Cover the joint where a column hangs from its ceiling carriage and turns. The cover turns with the column. Count from the turning axis, with z = 0 at the underside of the carriage's own cover, which stands still.

Inside is a steel disc, 432 mm in diameter and 20 thick, its middle at z = −14; it can take screws in its edge. The column, 250 mm wide, comes in from −x, leaning 39 degrees; its underside passes x = −171 at z = −131. A channel 210 mm wide lies under it, whose face passes x = −117 at z = −190. Ahead of it, the column's nose reaches down to z = −131.

It must come off for service with the column in place. It is seen from below, and wiped with disinfectant. 120 a year; little money for tools.

At 120 a year a single forming tool is affordable, so this is a vacuum-formed bowl in 3 mm flame-retardant ABS, painted.

The wall is 440 mm across at the rim, just outside the disc, with 1.5 degrees of draft to leave the tool. It stops 2 mm below the carriage's cover so that it can turn. Lower down a cone narrows to 344 mm at z = −193, which clears the nose and looks slimmer from the floor. Corners are rounded by 10 mm, so the sheet doesn't thin there and a cloth gets in.

A routed notch lets the column through with 2 mm of gap at the sides: 254 mm wide at the column, 214 at the channel. It is open toward −x, so the bowl drops a little and slides off forward. Four M5 button screws hold it to the disc's edge.

The notch's step, at z = −158, lies 14 to 21 mm below the column's underside, and leaves a hole on either side of the channel that shows from below. Before the cover is made, the step must rise by 10 mm at the channel, to z = −148, and by 17 mm at its outer end, to z = −141; it then follows the column's underside, about 4 mm below it.

The part in build123d (millimetres):

```python
"""Hub cover, drawn in the room's frame: the turning axis stands at x = -650, y = 0, and the brief's z = 0 lies at z = 2481."""

import functools
import math
from typing import NamedTuple
from build123d import *

X = Vector(1, 0, 0)
UP, DOWN = (Align.CENTER, Align.CENTER, Align.MIN), (Align.CENTER, Align.CENTER, Align.MAX)
PITCH = {3: 0.5, 4: 0.7, 5: 0.8, 6: 1, 8: 1.25, 10: 1.5, 12: 1, 16: 1.5, 25: 1.5}  # from M12 on, the fine threads of switches, studs and glands
CLEARANCE = {3: 3.4, 4: 4.5, 5: 5.5, 6: 6.6, 8: 9, 10: 11, 12: 13.5}  # ISO 273 medium
COUNTERBORE = {4: 8, 5: 10, 6: 11, 8: 15, 10: 18}
BUTTON = "ISO7380"
SUNK = "ISO10642"
WALL = 3  # of every vacuum-formed cover
SHIM_T = 1


def tan(degrees):
    return math.tan(math.radians(degrees))


def seat(at, way, across=None):
    """A place on a face; its z points out of the work."""
    return Plane(origin=at, x_dir=across, z_dir=way).location


def raised(seats, by):
    return [s * Pos(0, 0, by) for s in seats]


class Screws(NamedTuple):
    """Like screws, or studs of bought parts: heads on the seats, the thread begins one grip below."""

    name: str
    kind: str
    m: int
    length: float
    grip: float
    seats: list
    fine: float = 0

    @property
    def pitch(self):
        return self.fine or PITCH[self.m]

    def at(self, *places, name=None):
        return self._replace(name=name or self.name, seats=[p * s for p in places for s in self.seats])

    @property
    def copies(self):
        return [f"{self.name}-{k + 1}" for k in range(len(self.seats))]


FLOOR_GAP = 50  # heights count from a level this far above the room's floor
CEILING = 2850 - FLOOR_GAP
SWIVEL_X = -650
RING_HEIGHT, RING_STEP, SPIGOT, RING_PLATE_T = 40, 12, 3, 25
RING_STACK = RING_HEIGHT + RING_STEP
RING_BACK = RING_STACK - SPIGOT + RING_PLATE_T  # the outer face of the plate that a ring is sunk into
TRACK_H = 93
FIX_T = 12
HANG_GAP = 14  # under a track, to what hangs from it
RAIL_Z = CEILING - FIX_T - TRACK_H
BEAM_Z = RAIL_Z - HANG_GAP - TRACK_H
DECK_TOP = BEAM_Z - HANG_GAP
PAN_Z = 2481
SWIVEL = Pos(SWIVEL_X, 0, DECK_TOP - RING_BACK)  # on the turning axis, 19 above the underside of the carriage's cover
LEAN = 39  # of the column, from the upright
COLUMN_HALF = 125
COLUMN_FRONT = -1250
FLANGE_D = 432
FLANGE_T = RING_PLATE_T - SPIGOT
HEAD_PLATE_T = 20
COLUMN_TOP = SWIVEL.position.Z - FLANGE_T - SHIM_T - HEAD_PLATE_T
RIB_HALF = 105
RIB_KNEE = 1694
HUB_R, HUB_LOW_R, HUB_Z, HUB_KNEE, HUB_DRAFT = 220, 172, 2288, 2345, 1.5  # the wall has draft
HUB_TOP, HUB_SCREW_Z = PAN_Z - 2, COLUMN_TOP + HEAD_PLATE_T / 2
HUB_GAP = 2  # round the column
HUB_SCREWS = Screws("Hub screw", BUTTON, 5, 12, HUB_R - FLANGE_D / 2, [Pos(SWIVEL_X, 0, HUB_SCREW_Z) * Rot(0, 0, a) * seat((HUB_R - 0.1, 0, 0), X) for a in (-100, -20, 20, 100)])


class Via(NamedTuple):
    """A point on an arc between two corners of an outline."""

    x: float
    y: float


def outline(*points):
    """A face through corners (x, y), or (x, y, radius) where they are rounded."""
    edges, flat = [], [Vector(p[0], p[1]) for p in points]
    for k, point in enumerate(points):
        following = (k + 1) % len(points)
        if isinstance(point, Via):
            edges.append(Edge.make_three_point_arc(flat[k - 1], flat[k], flat[following]))
        elif not isinstance(points[following], Via):
            edges.append(Edge.make_line(flat[k], flat[following]))
    face = Face(Wire(edges))
    for point, corner in zip(points, flat):
        if len(point) > 2 and point[2]:
            face = face.fillet_2d(point[2], [face.vertices().sort_by_distance(corner)[0]])
    return face if face.normal_at().Z > 0 else -face


def shrunk(face, by):
    return Face(face.outer_wire().offset_2d(-by, kind=Kind.INTERSECTION)) if by else face


def block(x, y, z, mode=Mode.ADD):
    with Locations((sum(x) / 2, sum(y) / 2, sum(z) / 2)):
        Box(*(abs(b - a) for a, b in (x, y, z)), mode=mode)


def rod(seats, d, z0, z1, mode=Mode.ADD):
    with Locations(*raised(seats, min(z0, z1))):
        Cylinder(d / 2, abs(z1 - z0), align=UP, mode=mode)


def bore(seats, d, z0, z1):
    rod(seats, d, z0, z1, Mode.SUBTRACT)


def clearance(screws, sunk=0, past=0):
    """The screws' holes in the piece under their heads, counterbored by sunk."""
    bore(screws.seats, CLEARANCE[screws.m], past, -screws.grip - past)
    if sunk:
        bore(screws.seats, COUNTERBORE[screws.m], 0, sunk)
    if screws.kind == SUNK:
        with Locations(*screws.seats):
            Cone(screws.m * 0.5, screws.m * 1.12, screws.m * 0.62, align=DOWN, mode=Mode.SUBTRACT)


def formed(form, x, y, z):
    """The skin over a forming tool, trimmed to a box."""
    add(form(0))
    block(x, y, z, Mode.INTERSECT)
    add(form(WALL), mode=Mode.SUBTRACT)


def turned(profile, inset):
    """A solid of revolution about z on a half outline, whose two ends are joined straight to the axis."""
    whole = shrunk(outline(*profile, *[(-p[0], *p[1:]) for p in profile[::-1]]), inset)
    half = whole & Face.make_rect(2000, 20000).moved(Pos(1000, 0))
    return Solid.revolve(Plane.XZ * half.faces()[0], 360, Axis.Z)


@functools.cache
def hub_cover_form(inset):
    wall = [(HUB_R + (z - HUB_SCREW_Z) * tan(HUB_DRAFT) - 0.2, z) for z in (HUB_KNEE, HUB_TOP + 15)]
    return Pos(SWIVEL_X, 0, 0) * turned([(HUB_LOW_R, HUB_Z, 10), (*wall[0], 10), wall[1]], inset)


def hub_notch():
    """The column and the channel under it (the rib) pass the wall here; y and z."""
    half = [(COLUMN_HALF + HUB_GAP, HUB_TOP + 20), (COLUMN_HALF + HUB_GAP, HUB_KNEE - 22, 10), (RIB_HALF + HUB_GAP, HUB_KNEE - 22), (RIB_HALF + HUB_GAP, HUB_Z - 20)]
    return outline(*half, *[(-p[0], *p[1:]) for p in half[::-1]])


HUB_NOTCH_X = COLUMN_FRONT + (HUB_Z + WALL - RIB_KNEE) * tan(LEAN) + HUB_GAP

with BuildPart() as part:
    formed(hub_cover_form, (SWIVEL_X - 300, SWIVEL_X + 300), (-300, 300), (HUB_Z - 1, HUB_TOP))
    extrude(Plane.YZ.offset(HUB_NOTCH_X) * hub_notch(), amount=200, dir=-X, mode=Mode.SUBTRACT)
    clearance(HUB_SCREWS, past=1)

result = part.part
```
